The screw brake of a lever hoist sits outside one side plate and must be covered against dust and splashes, because its linings work dry. The cover also keeps the lever from coming off along its axis.

Heights are from the plate's outer face, positions from the shaft's axis:
- The ratchet turns within a radius of 48 mm. The pawl tips reach a radius of 53 mm at rest, and 57 mm as they lift over its teeth. The pawls pivot at (-10, 65) and (10, -65) and reach 78 mm out; their pins end at a height of 23.1 mm.
- The lever's collar turns with it all the way round. Its 87 mm shoulder passes out through the cover; its 94 mm flange, from 24.6 to 27.1 mm high, must be caught inside.
- The lever's back plate sweeps past at 30 mm.
- M10 stay bolts stand at (±58, ±70).
- The top hook's 18 mm pin ends flush in the plate at (18, 88) and has to be kept in.

We build 6,000 hoists a year, one cover each.

Brake and pawls need a closed hood, and 6,000 a year pays for press tools. The cover is drawn from 2.5 mm DC01, then trimmed, pierced, tumbled and painted yellow. Inside radii of 5 mm, two thicknesses, and walls sloping 8 degrees ease the draw.

Its shape follows the contents: a round drum for the ratchet, with a 58 mm wide lobe above and below for the pawls. The inside is 25.3 mm high and clears the pawl pins by 2.2 mm.

The collar's flange reaches higher than that, so the floor rises by 2 mm in a neck round the opening. The 89 mm hole leaves 1 mm round the turning shoulder and overlaps the 94 mm flange by 2.5 mm all round, which holds the lever. The neck's top, at 29.8 mm, just clears the back plate.

The flat rim follows the side plate. It takes the four stay bolts and lies over part of the top pin's end, so the pin needs no clip.

The part in CadQuery (millimetres):

```python
"""Brake cover."""

import math
import cadquery as cq

GAP, PLATE, SHEET = 25, 6, 2.5
SIDE = GAP + PLATE
PLATE_RIM = [(-71, 83, 14), (-71, -81, 14), (5, -99, 60), (71, -81, 14), (71, 85, 16), (19, 114, 26)]
STAYS = [(x, y) for x in (-58, 58) for y in (-70, 70)]
STAY_HOLE = 10.2
DRUM_R, DRUM_H, DRUM_TAPER, PAWL_HOUSE = 66, 25.3, 8, (58, 178, 20)
RACE_END = 34
LOAD_GEAR_W = 32
WHEEL_W = 11
BUSH_FLANGE = 3
LOAD_GEAR_Z = -RACE_END - 0.7
SHEAVE_END = LOAD_GEAR_Z - LOAD_GEAR_W
WHEEL_Z = SHEAVE_END - 0.8
SEAT_Z = WHEEL_Z - WHEEL_W
JOURNAL_Z = SEAT_Z - 0.2 - BUSH_FLANGE
GEAR_HOUSE_H = -JOURNAL_Z + PLATE - SIDE
COLLAR_D = 87
COLLAR_FLANGE = 94
NECK_H = 2
NECK_BORE = COLLAR_D + 2


def outline(corners, z, height):
    """A prism on a polygon of corners (x, y, radius)."""
    body = cq.Workplane("XY", origin=(0, 0, z)).polyline([c[:2] for c in corners]).close().extrude(height)
    for x, y, radius in corners:
        body = body.edges(cq.selectors.NearestToPointSelector((x, y, z + height / 2))).fillet(radius)
    return body


def drum_profile(z, inset):
    """The drum with its pawl house, their joints rounded by 12, drawn in by inset."""
    width, length, corner = PAWL_HOUSE
    joint_x = width / 2 + 12
    joint_y = math.sqrt((DRUM_R + 12) ** 2 - joint_x**2)
    scale = (DRUM_R - inset) / (DRUM_R + 12)
    tx, ty = joint_x * scale, joint_y * scale
    w, h = width / 2 - inset, length / 2 - inset
    a, b = width / 2 - corner, length / 2 - corner

    profile = cq.Workplane("XY", origin=(0, 0, z)).moveTo(-a, h)
    for s in (1, -1):
        profile = (
            profile.lineTo(s * a, s * h)
            .tangentArcPoint((s * w, s * b), relative=False)
            .lineTo(s * w, s * joint_y)
            .tangentArcPoint((s * tx, s * ty), relative=False)
            .tangentArcPoint((s * tx, -s * ty), relative=False)
            .tangentArcPoint((s * w, -s * joint_y), relative=False)
            .lineTo(s * w, -s * b)
            .tangentArcPoint((s * a, -s * h), relative=False)
        )
    return profile.close()


def drawn(height, taper, inside):
    """The outer or the inner side of a drawn cover, as a solid on a slab."""
    slope, foot = math.radians(taper), SHEET * (not inside)
    inset = SHEET * (1 / math.cos(slope) - math.tan(slope)) if inside else 0
    return (
        drum_profile(foot, inset)
        .extrude(height, taper=taper)
        .faces(">Z")
        .edges()
        .fillet(2 * SHEET + foot)
        .union(cq.Workplane("XY", origin=(0, 0, foot - 10)).box(300, 340, 20))
        .edges(cq.selectors.BoxSelector((-100, -120, foot - 0.1), (100, 120, foot + 0.1), boundingbox=True))
        .fillet(3 * SHEET - foot)
    )


def brake_cover_side(inside):
    neck = cq.Solid.makeCone(
        COLLAR_FLANGE / 2 + 6 - 0.6 * inside,
        COLLAR_FLANGE / 2 + 2 - 0.6 * inside,
        NECK_H,
        pnt=cq.Vector(0, 0, DRUM_H + SHEET * (not inside)),
    )
    return drawn(DRUM_H, DRUM_TAPER, inside).union(cq.Workplane(obj=neck))


result = (
    brake_cover_side(False)
    .cut(brake_cover_side(True))
    .intersect(outline(PLATE_RIM, -1, 2 * GEAR_HOUSE_H), clean=True)
    .copyWorkplane(cq.Workplane("XY", origin=(0, 0, GEAR_HOUSE_H)))
    .pushPoints(STAYS)
    .hole(STAY_HOLE)
    .pushPoints([(0, 0)])
    .hole(NECK_BORE)
)
```
